In a 230 V motor stator, 780 loose enamelled wires of 0.12 mm lie in each of twelve slots, and this piece closes a slot toward the bore so that no wire escapes or touches the steel tooth tips. The slot is 40 mm long with a 1.6 mm wide mouth; measured from the motor's axis, the tooth tips end at radius 11.5 mm, and the clear width between the slot's insulating liners grows from 3.9 mm there to 5.2 mm at radius 13.9 mm. The liners stand 3 mm out of the core at both ends, the coils are drawn in lengthwise, the finished winding is varnished and can reach 100 °C, and 240,000 pieces are needed a year.

The piece must insulate and take little room from the wires, so I make it from 0.2 mm polyester film, which stands the 100 °C of the winding. It is die cut as a strip and bent to a U.

The U opens away from the bore. Its round nose has an outside radius of 2.5 mm: it touches the level of the tooth tips in the middle and runs smoothly into the liners at both sides. That keeps the wires off the tips as well as out of the mouth, and leaves no sharp fold in the film.

Short legs follow the liners out to where the slot is 5.2 mm wide. The wires can't push a U of that width through a 1.6 mm mouth.

It is 46 mm long, so it ends level with the liners, 3 mm beyond the core, where the wires turn past the steel edge. The varnish then fixes it.

The part in CadQuery (millimetres):

```python
"""Slot wedge. It keeps the wires in the slot and off the tips of the teeth."""

from math import cos, pi, sin
import cadquery as cq

MOTOR_SEAT = 41
STACK_L = 40
STATOR_BORE = 21
SLOTS = 12
TOOTH_W = 1.8
TOOTH_TIP = 1
YOKE = 3
LINER_T = 0.2
CUFF = 3
SLOT_IN, SLOT_OUT = STATOR_BORE / 2 + TOOTH_TIP, MOTOR_SEAT / 2 - YOKE
SLOT_ROUND = (SLOT_OUT * sin(pi / SLOTS) - TOOTH_W / 2) / (1 + sin(pi / SLOTS))
WEDGE_ROUND = (SLOT_IN * sin(pi / SLOTS) - TOOTH_W / 2 - LINER_T) / (1 - sin(pi / SLOTS))


def slot_touch(inset, centre=SLOT_OUT - SLOT_ROUND):
    """Where an arc about a centre on +x runs into the slot's wall."""
    r = centre * sin(pi / SLOTS) - TOOTH_W / 2 - inset
    return centre - r * sin(pi / SLOTS), r * cos(pi / SLOTS)


def slot_nose(inset):
    """The room inside a slot wedge's outer or inner face."""
    (x0, y0), (x1, y1) = slot_touch(inset, SLOT_IN + WEDGE_ROUND), slot_touch(inset)
    return (
        cq.Workplane("XY")
        .moveTo(x0, -y0)
        .lineTo(x1, -y1)
        .lineTo(x1, y1)
        .lineTo(x0, y0)
        .threePointArc((SLOT_IN + inset - LINER_T, 0), (x0, -y0))
        .close()
    )


wedge = (
    slot_nose(LINER_T)
    .extrude(STACK_L + 2 * CUFF)
    .cut(slot_nose(2 * LINER_T).extrude(STACK_L + 2 * CUFF))
)

result = wedge
```
